- A vertical lift screw hangs by this part on a thrust bearing in the top of a column. Sixty are needed a year.
- Datum: the bearing's top face.
- Bearing washer: bore 20, outside 34.6 mm. It turns with the screw.
- Screw: journal 19.98 mm in diameter, which ends 13.8 mm above the datum. The part goes on from above, at the bench.
- Around it: a fixed bore of 35 mm.
- Above it: the flat underside of a fixed cap, 14 mm above the datum, with a 22 mm hole. The cap stops the screw from rising.
- Load: 2.5 kN up or down, when 100 N on the 51 mm crank meets a stop or a jammed arm: 5,100 N mm / (9 mm x tan 12.6°).
- Turned by hand only, in grease.

The collar has to pass thrust from the screw down to the bearing and up to the cap, and turn freely between them.

It is a ring turned from C45 and blackened, 13.8 mm high. Under the cap that leaves 0.2 mm of end play: the screw neither binds nor lifts noticeably. The 31 mm outside diameter stays 2 mm clear of the column's bore all round, and still bears on the washer with 393 mm² between 20 and 30 mm: 2,500 / 393 = 6.4 N/mm².

A 5 mm dowel through collar and screw carries the thrust in two sections: 2,500 N / (2 x 19.6 mm²) = 64 N/mm². It is 30 mm long, so its ends lie 0.5 mm below the surface and can't scrape the bore.

The part in build123d (millimetres):

```python
"""Lift collar. z = 0 is the cap's underside; the datum, the bearing's top face, lies at z = -14."""

from typing import NamedTuple
from build123d import *

RIGHT = Vector(1, 0, 0)
CUT = Mode.SUBTRACT
ON_END = (Align.CENTER, Align.CENTER, Align.MIN)


def turned(profile, mode=Mode.ADD):
    """A closed profile of (radius, z) or (radius, z, fillet), revolved about z."""
    with BuildSketch(Plane.XZ) as half:
        Polygon(*[c[:2] for c in profile], align=None)
        for corner in [c for c in profile if len(c) > 2]:
            fillet(half.vertices().sort_by_distance(corner[:2])[0], corner[2])
    add(revolve(half.sketch, Axis.Z, mode=Mode.PRIVATE), mode=mode)


def stepped(start, steps, bore=0, edge=0.5):
    """A shaft or sleeve along z from start, in steps of (diameter, up to z), both ends chamfered."""
    line, z = [], start
    for d, end in steps:
        line += [(d / 2, z), (d / 2, end)]
        z = end
    if edge:
        line = [(line[0][0] - edge, start), (line[0][0], start + edge), *line[1:-1], (line[-1][0], z - edge), (line[-1][0] - edge, z)]
    turned([(bore / 2, start), *line, (bore / 2, z)])


class Fixing(NamedTuple):
    """A set of like screws: where their heads bear, the way they point, and the length that they clamp."""
    standard: str
    d: int
    length: float
    grip: float
    spots: list

    def at(self, *places):
        return self._replace(spots=[((p * Pos(seat)).position, (p * Pos(way)).position - p.position) for p in places for seat, way in self.spots])

    def places(self, along=0, sense=1):
        return [Plane(seat + way * along, z_dir=way * sense).location for seat, way in self.spots]


def fixing(standard, d, length, grip, way, seats):
    return Fixing(standard, d, length, grip, [(Vector(seat), way) for seat in seats])


def dowels(d, length, grip, way, seats):
    return fixing("ISO2338", d, length, grip, way, seats)


def ream(*pin_sets, proud=0, over=0):
    """Dowel holes, 2 deeper than the pins; proud is the metal above their tops."""
    for pins in pin_sets:
        with Locations(*pins.places(-proud)):
            Cylinder((pins.d + over) / 2, proud + pins.length + 2, align=ON_END, mode=CUT)


THRUST_SEAT = -24
LIFT_COLLAR_D = 31
LIFT_COLLAR_Z = (THRUST_SEAT + 10, -0.2)
LIFT_D = 20
LIFT_COLLAR_PIN = dowels(5, 30, 0, RIGHT, [(-15, 0, sum(LIFT_COLLAR_Z) / 2)])

with BuildPart() as collar:
    stepped(LIFT_COLLAR_Z[0], [(LIFT_COLLAR_D, LIFT_COLLAR_Z[1])], LIFT_D)
    ream(LIFT_COLLAR_PIN, proud=1)

result = collar.part
```
